Each end of a slide's folded steel flange needs a cover for the cut edges of its two ball raceways, grooves of 1.27 mm radius that lie back to back with centres 5.8 mm apart. Taking the flange's end as datum, the cover may stand 4 mm in front of it and has 7.2 mm of width between the neighbouring channels, centred on the flange, and beyond that the channels' own ball grooves, which face the flange's with the same radius and centres; behind the end, the nearest ball cage comes to within 15.5 mm, and the outer groove has a window through its 1.2 mm sheet from 7.7 to 11.5 mm. It is fitted by hand while the outer channel is out of the way, must stay on for 300 strokes indoors, carries no weight, and is needed 800,000 times a year.

At 800,000 a year, with no weight to carry, this is a one-piece acetal moulding that needs no fastener.

The cap is 5.9 mm wide, 5.5 mm high and 3.5 mm long, with rounded edges, and leaves about 0.65 mm to the channels on either side. Two round prongs of 2.3 mm lie in the grooves and keep it from turning. They stand 1.1 mm out of the cap's sides, 8.1 mm over both, and run in the channels' grooves too, with 1.27 − 1.15 = 0.12 mm of play all round. They reach 13 mm in, 2.5 mm short of the cage.

One prong has a barb, 8 mm from the flange's end, that catches about 0.5 mm deep in the window. To get there the prong bends aside by that much. Over 8 mm the strain is 1.5 × 2.3 × 0.48/8² = 2.6 %, which acetal stands for a single fitting. It bends away from the flange, into the space that the outer channel fills later, so the channel also keeps the barb in wherever it covers the guide.

The model, in CadQuery:

```python
"""Corner guide. Caps the end of the slide's folded flange; two prongs run in the raceways, and a barb snaps into the outer one."""

from math import cos, radians, sin
import cadquery as cq

MIDDLE_T = 1.2
BEND_R = 1.0
RACE_R = 1.27
INNER_BALL_X = 19.4
RACE_ANGLE = 30
LAND = 0.2
SIN, COS = sin(radians(RACE_ANGLE)), cos(radians(RACE_ANGLE))
FOLD_X = INNER_BALL_X + (RACE_R + MIDDLE_T + BEND_R) * COS - LAND * SIN
FRONT = 27
INNER_FRONT = 23.5
PLAY = 0.2
GUIDE_W, GUIDE_H, PRONG_D, PRONG_L, BARB_Y, BARB_L, BARB_H = 5.9, 5.5, 2.3, 13, 8, 3, 0.6


def across(y):
    """Workplane for a section at y; a negative extrude runs to the rear."""
    return cq.Workplane("XZ", origin=(0, y, 0))


prong_x, length = FOLD_X - INNER_BALL_X, FRONT - INNER_FRONT
guide = (
    cq.Workplane("XY", origin=(0, -length, 0))
    .box(GUIDE_W, length, GUIDE_H, centered=(True, False, True))
    .edges("<Y or |Y")
    .fillet(1)
)
prongs = (
    across(1 - length)
    .pushPoints([(-prong_x, 0), (prong_x, 0)])
    .circle(PRONG_D / 2)
    .extrude(1 - length - PRONG_L)
)
guide = guide.union(prongs).faces(">Y").edges().chamfer(0.5)

root = prong_x - PRONG_D / 2
barb = (
    cq.Workplane("XY")
    .polyline([
        (root - BARB_H, BARB_Y),
        (prong_x, BARB_Y),
        (prong_x, BARB_Y + BARB_L),
        (root + PLAY, BARB_Y + BARB_L),
    ])
    .close()
    .extrude(0.5, both=True)
)

result = guide.union(barb)
```
